A classroom robot's wheel is built from two halves that clamp a rubber O-ring of 50 mm bore and 6 mm cord as the tyre. This is the half away from the robot. Its inner face lies flat against the other half, which is 5 mm thick, holds half of the tyre's width, and has four M3 threads on a 44 mm circle. Beyond that half lies an 18 mm hub with four M3 threads on a 13 mm circle. Both circles start at 45° from the same axis.

The wheel carries up to 2.7 N and a stalled drive torque of 0.06 N m. The tyre must not creep, and no glue is allowed. It should touch the floor well before the halves do. For 1,000 robots, 2,000 are required a year.

The tyre is held by squeezing. A rebate 2.6 mm deep in the inner face makes half of a 5.2 mm groove. The rim ends 0.7 mm short of the middle of the 6 mm cord, where the cord is 5.8 mm wide, so the groove pinches it by 11%. Its seat is 50.4 mm across, so the ring goes on slightly stretched. The disc is 55 mm in diameter and the stretched tyre 62.4 mm, which leaves 3.7 mm of rubber outside the rim.

Routed PVC suits a flat disc with one step in it. At 5 mm thick, a 2.4 mm flange remains beside the tyre. All eight screws pass through 3.2 mm clearance holes, so their heads pull this half against the threads behind it. The outer four sit near the groove, where the tyre pushes the halves apart.

Twelve slots, 10 x 4.2 mm, open about a fifth of the face and leave spokes at least 2.2 mm wide. They are spaced so that the outer screws fall midway between two of them. There is also a 3.2 mm hole at the centre.

The model, in CadQuery:

```python
"""Outer disc."""

import cadquery as cq

CELL = 5  # thickness of the sheet as sold
RELIEF_R = 1.2  # the cutter's round relief in inner corners
RELIEF_IN = 0.65  # its centre, from both sides of the corner
M3_CLEAR = 3.2
HUB_PCD, RIM_PCD = 13, 44
SCREW_ANGLE = 45  # the first screw of each circle, from the wheel's x
DISC_D = 55
TYRE_BORE = 50
TYRE_SEAT = TYRE_BORE + 0.4  # the tyre is stretched on
TYRE_GROOVE = 5.2  # the two discs pinch it by 11 % at their rims
SPOKES, SPOKE_W, SPOKE_L, SPOKE_R = 12, 4.2, 10, 18
SPOKE_RELIEF_IN = 0.8


def cutout(w, h, inset_x=RELIEF_IN, inset_y=RELIEF_IN):
    """A rectangular opening with a round relief in each corner."""
    return (
        cq.Workplane("XY")
        .rect(w, h)
        .extrude(CELL)
        .rarray(w - 2 * inset_x, h - 2 * inset_y, 2, 2)
        .circle(RELIEF_R)
        .extrude(CELL)
    )


rim_hole = M3_CLEAR

spoke = cutout(SPOKE_L, SPOKE_W, SPOKE_RELIEF_IN, SPOKE_RELIEF_IN).val()
disc = (
    cq.Workplane("XY", origin=(0, 0, -CELL / 2))
    .circle(DISC_D / 2)
    .circle(M3_CLEAR / 2)
    .extrude(CELL)
    .polarArray(SPOKE_R, 0, 360, SPOKES)
    .eachpoint(lambda loc: spoke.moved(loc), combine="cut")
    .polarArray(HUB_PCD / 2, SCREW_ANGLE, 360, 4)
    .circle(M3_CLEAR / 2)
    .cutBlind(CELL)
    .polarArray(RIM_PCD / 2, SCREW_ANGLE, 360, 4)
    .circle(rim_hole / 2)
    .cutBlind(CELL)
)
groove = (
    cq.Workplane("XY", origin=(0, 0, CELL / 2))
    .circle(DISC_D)
    .circle(TYRE_SEAT / 2)
    .extrude(-TYRE_GROOVE / 2)
)

result = disc.cut(groove)
```
